A spraying drone lands on legs joined by a tube across its hub. This part holds one end of that tube inside the thin hub skin. Coordinates are from the hub's centre, z up.

- Cross tube: 19.05 mm outside, along x at y = -90, z = -62, ending at x = 150. It must slide out for service.
- Belly ring below: top face at z = -76, radii 143 to 162.5 mm.
- One M4 bolt comes up through ring, tube and leg at (127, -90); its tip reaches z = -44.
- Hub skin: 2 mm thick, outside radius 207 mm at z = 0, 195 at -40 and 163 at -76. Towards each arm it swells outward from this round into the 63.5 mm arm, with a blend of 120 mm radius.
- A stiffening frame inside the skin: underside at z = -1.5, inner radius 186 mm.
- Arm ribs stand at 0° and -60°.
- Glue lines 0.15 mm.
- Hard landing: 400 N upward from the tube, which the skin alone must not take.
- Needed: 160 a year.

Four surfaces meet here, one of them doubly curved, so I sinter the part in PA12, standing on its flat foot.

The core is a block 27 mm wide on the belly ring, with a 19.5 mm bore that lets the tube slide. The tube bears over roughly 35 mm: 400 N / (19 × 35 mm²) = 0.6 MPa, little for nylon. The block's top is at z = -44, which leaves 8.25 mm above the bore. A 6 mm M4 insert sits there, at the bolt's tip, so one bolt from below pins ring, socket, tube and leg.

The block alone would push on a small patch of skin. A pad about 4 to 5 mm thick therefore spreads along the flank over 22° of arc. A strut 10° wide climbs from the block to the stiffening frame and hands part of the landing load up to it. All outer faces stand 0.15 mm off the frame and the round of the skin for glue. They don't follow the skin's swell into the arms: the gap grows to about 0.8 mm at the strut's upper edges, and to about 2 mm at the pad's upper corner next to the -60° arm. Thickened epoxy must fill it there.

The model, in FreeCAD:

```python
"""Leg socket B."""

import math
import FreeCAD as App
import Part
from FreeCAD import Vector

BOND = 0.15  # glue line
CLEAR = {3: 3.4, 4: 4.5, 5: 5.5, 6: 6.6, 8: 9}  # clearance holes, ISO 273
HUB = [(0, 102, 0), (70, 97, -8), (135, 82, -21), (184, 52, -45), (207, 0, -90), (195, -40, -122), (163, -76, -139), (90, -114, -163), (0, -126, -180)]  # radius, height, heading
HUB_R = max(row[0] for row in HUB)
WALL = 2  # the mean, from 3 mm sheet; the arm roots draw to 1.7 and are faired with filler
BELLY_Z = -76
LAMINATE = 3
FRAME_BORE = 372
M4_INSERT = (5, 6)
LEG_Y = 90
LEG_Z = -62
LEG_BOLT_X = 127
SOCKET_ANGLES = (25, 47)
SOCKET_R = 143.5
SOCKET_TOP = -44
SOCKET_W = 27
SOCKET_BORE = 19.5
SOCKET_PAD = 4
STRUT_ARC, STRUT_R = 10, 176  # from each socket up to the centre frame


def meridian(rows, wall=0):
    """A smooth line through rows of radius, height and heading, lying wall inside them."""
    ways = [Vector(math.cos(math.radians(heading)), 0, math.sin(math.radians(heading))) for _, _, heading in rows]
    points = [Vector(r, 0, z) + Vector(way.z, 0, -way.x) * wall for (r, z, _), way in zip(rows, ways)]
    line = Part.BSplineCurve()
    line.interpolate(Points=points, Tangents=ways, TangentFlags=[True] * len(ways))
    return line


def reach_at(rows, z, wall=0):
    """An outline's reach at a height."""
    line = meridian(rows, wall)
    low, high = line.FirstParameter, line.LastParameter
    while high - low > 1e-6:
        middle = (low + high) / 2
        low, high = (middle, high) if line.value(middle).z > z else (low, middle)
    return line.value(low).x


def hub_at(z, wall=0):
    return reach_at(HUB, z, wall)


def flank_block(inner, start, arc):
    """A sector between the shell's flank and an inner line of two (radius, height) points, from the top down."""
    (_, top), (_, bottom) = inner
    heights = [bottom + (top - bottom) * k / 6 for k in range(7)]
    points = [Vector(hub_at(z, WALL + BOND), 0, z) for z in heights]
    flank = Part.BSplineCurve()
    flank.interpolate(points)
    rest = Part.makePolygon([points[-1], *(Vector(r, 0, z) for r, z in inner), points[0]])
    face = Part.Face(Part.Wire([flank.toShape()] + rest.Edges))
    face.rotate(Vector(0, 0, 0), Vector(0, 0, 1), start)
    return face.revolve(Vector(0, 0, 0), Vector(0, 0, 1), arc)


def make_leg_socket_a():
    """A hard point on the belly ring for the cross tube's end; pad and strut spread its load into shell and centre frame."""
    first, last = SOCKET_ANGLES
    socket = flank_block([(SOCKET_R, SOCKET_TOP), (SOCKET_R, BELLY_Z)], first, last - first)
    socket = socket.common(Part.makeBox(2 * HUB_R, SOCKET_W, 2 * HUB_R, Vector(-HUB_R, LEG_Y - SOCKET_W / 2, -HUB_R)))
    pad = flank_block([(hub_at(z, WALL + SOCKET_PAD), z) for z in (SOCKET_TOP, BELLY_Z)], first, last - first)
    strut = flank_block([(FRAME_BORE / 2, -LAMINATE / 2 - BOND), (STRUT_R, SOCKET_TOP)], first, STRUT_ARC)
    socket = socket.fuse(pad).removeSplitter().fuse(strut).removeSplitter()

    socket = socket.cut(Part.makeCylinder(SOCKET_BORE / 2, HUB_R, Vector(0, LEG_Y, LEG_Z), Vector(1, 0, 0)))
    bolt = Vector(LEG_BOLT_X, LEG_Y, SOCKET_TOP)
    down = Vector(0, 0, -1)
    socket = socket.cut(Part.makeCylinder(CLEAR[4] / 2, HUB_R, bolt, down))
    socket = socket.cut(Part.makeCylinder(M4_INSERT[0] / 2, M4_INSERT[1], bolt, down))
    return socket.removeSplitter()


result = make_leg_socket_a().mirror(Vector(0, 0, 0), Vector(0, 1, 0))
Part.show(result)
```
